This is the fixed core of a drone's outrunner motor. Heights are from the flat mounting face, radii from the shaft's axis.

- Mount: clearance holes for four M4 screws from below at (±7, ±21) mm.
- Stator: bore 54 mm, from 6.5 to 26.5 mm high; peak torque 5 N m. Outside radius 30 its coils hang down to 3.6 mm.
- Two bearings 12 × 24 × 6, their undersides at 1.5 and 16.2 mm. A spring on the mount pushes the lower outer ring up with 60 N, and that ring must slide.
- The upper bearing passes up to 205 N upward into this part.
- Phase leads come down at radius 34, 108° from the arm's outward direction.
- The magnet ring turns above 3.5 mm, between radii 42.7 and 44.3. The shaft's flange turns above 27 mm.
- Cooling air must enter from below. Rain falls in from above and must get out.
- 1,600 a year.

Both bearings and the stator must share one axis, so I turn the base from 6061-T6 bar and mill the rest.

The lower bearing slides in a 24.02 mm bore. The upper one is pressed into 23.99 mm against a lip 2.3 mm thick; 205 N on its 173 mm² root is 1.2 MPa. The stator is bonded to an 18 mm high seat, where 5 N m is only about 0.06 MPa of shear.

Between bearing tube and stator seat a ring pocket saves mass and leaves walls of 2.5 and 2 mm. Its floor is 8.5 mm up, which gives the M4 threads their length.

Five notches, 16 mm wide and 3 mm deep, cut through the 2.5 mm flange and let air in under the coils. Rain would collect in the pocket, so two 5 mm holes drain it into two notches that reach further in. A 10 mm hole passes the leads.

The part in OpenSCAD (millimetres):

```openscad
// Motor base. The mounting face lies at z = POD_HIGH, 20.5 mm above the program's origin; x points outward along the arm.

$fn = 180;
eps = 0.01;

POD_D = 84;
POD_HIGH = 20.5;
MOTOR_SCREWS = [[7, 21], [7, -21], [-7, 21], [-7, -21]];
MOTOR_SCREW_D = 4;
VENT_R = 34;
VENT_D = 10;
VENT_ANGLE = 108;
STATOR_BORE = 54;
STATOR_Z = 27;
STATOR_HIGH = 20;
BEARING = [12, 24, 6];
PRELOAD_SPRING = [23.8, 20, 1.5];  // lies on the motor mount and pushes the lower bearing's sliding outer ring up, as the thrust does
BEARING_Z = [POD_HIGH + PRELOAD_SPRING[2], 36.7];
BASE_FLANGE_Z = 23;
BASE_FLOOR_Z = 29;
BASE_TOP_Z = 45;
BASE_POCKET = [29, 50];
// notches that let air in under the coils
NOTCH_R = 37;
NOTCH_WIDE = 16;
NOTCH_DEEP = 3;
NOTCH_ANGLES = [-12, 48, 168, 228, 288];
// the base's pocket drains into two longer notches
DRAIN_R = 22;
DRAIN_D = 5;
DRAIN_NOTCH_R = 27;
DRAIN_ANGLES = [NOTCH_ANGLES[0], NOTCH_ANGLES[2]];

NOTCHES = [for (angle = NOTCH_ANGLES)
    [len(search(angle, DRAIN_ANGLES)) > 0 ? DRAIN_NOTCH_R : NOTCH_R, angle]];

module polar(radius, angle) {
    rotate(angle) translate([radius, 0, 0]) children();
}

module ring(outer, bore, high) {
    difference() {
        cylinder(d = outer, h = high);
        translate([0, 0, -eps]) cylinder(d = bore, h = high + 2 * eps);
    }
}

function base_outside() =
    let (seat = STATOR_BORE / 2 - 0.02, rim = POD_D / 2 - 0.5)
    [[seat - 0.5, BASE_TOP_Z], [seat, BASE_TOP_Z - 0.5], [seat, STATOR_Z], [seat + 1.5, STATOR_Z],
     [seat + 1.5, BASE_FLANGE_Z], [rim, BASE_FLANGE_Z], [rim, POD_HIGH]];

// Two 6901 bearings: the lower one slides in an H7 bore, the upper one is pressed into an M7 seat against the lip.
function base_bore() =
    let (slide = (BEARING[1] + 0.02) / 2, seat = (BEARING[1] - 0.01) / 2,
         upper = BEARING_Z[1], lip = BEARING_Z[1] + BEARING[2])
    [[slide + 0.4, POD_HIGH], [slide, POD_HIGH + 0.4], [slide, upper - 0.5], [seat, upper],
     [seat, lip], [seat - 1.5, lip], [seat - 1.5, BASE_TOP_Z]];

module notch(radius, angle) {
    hull()
        for (r = [radius, POD_D - radius])
            polar(r, angle) cylinder(d = NOTCH_WIDE, h = POD_HIGH + NOTCH_DEEP);
}

difference() {
    rotate_extrude() polygon(concat(base_outside(), base_bore()));

    translate([0, 0, BASE_FLOOR_Z]) ring(BASE_POCKET[1], BASE_POCKET[0], STATOR_HIGH);

    polar(VENT_R, VENT_ANGLE) cylinder(d = VENT_D, h = BASE_TOP_Z + 1);

    for (angle = DRAIN_ANGLES)
        polar(DRAIN_R, angle) cylinder(d = DRAIN_D, h = BASE_TOP_Z + 1);

    for (n = NOTCHES)
        notch(n[0], n[1]);

    for (p = MOTOR_SCREWS)
        translate([p[0], p[1], POD_HIGH - eps])
            cylinder(d = MOTOR_SCREW_D, h = BASE_FLOOR_Z - POD_HIGH + 2 * eps);
}
```
